The guard beside a carton infeed is a welded frame of 20 mm square steel tube, 1.5 mm thick, with a clear plastic pane behind it. Its foot gets knocked by shoes, brooms and trolleys, and needs a shield in front of the pane. The shield is welded inside the frame, between uprights 770 mm apart, standing on the bottom tube, with its front 3 mm behind the tubes' front. The top of the bottom tube has two 11 mm holes on its middle line, 300 mm to either side of the centre. The screws that hold the guard go in through them from above, and their 8.5 mm heads must still pass. Measured from the top of that tube, the pane has an opening for cartons that starts 94 mm up, and the shield must stay below it. One goes into each machine, 40 a year.

A shield against shoes and trolleys has to be stiff enough not to dent onto the pane and easy to weld to thin tube. A flat strip of 2 mm S235 does both. It is close to the tubes' light walls in thickness, so one weld setting suits both, and it takes the same paint.

It is 770 mm long, to meet both uprights, and 90 mm high, which ends 4 mm below the carton opening. Three of its edges are welded to tube, so the free upper edge needs no fold. Its back stands 5 mm behind the tubes' front and the screw holes start at 4.5 mm, so it covers 0.5 mm of each and leaves 10.5 mm for the heads. At these two holes the lower edge must have no weld on the pane side.

The laser cuts it as a plain rectangle. It has no holes, because nothing is screwed to it, and being the same on both faces it can't be welded in the wrong way round.

The part in CadQuery (millimetres):

```python
"""Kick plate."""

import cadquery as cq

LIGHT = (20, 20, 1.5, 2)
SHORT_BAY = 820
LEAF = {SHORT_BAY: 810}
KICK_H = 90
KICK_T = 2


def bar_length(bay):
    return LEAF[bay] - 2 * LIGHT[0]


result = cq.Workplane("XY").box(
    bar_length(SHORT_BAY), KICK_T, KICK_H, centered=(True, False, False)
)
```
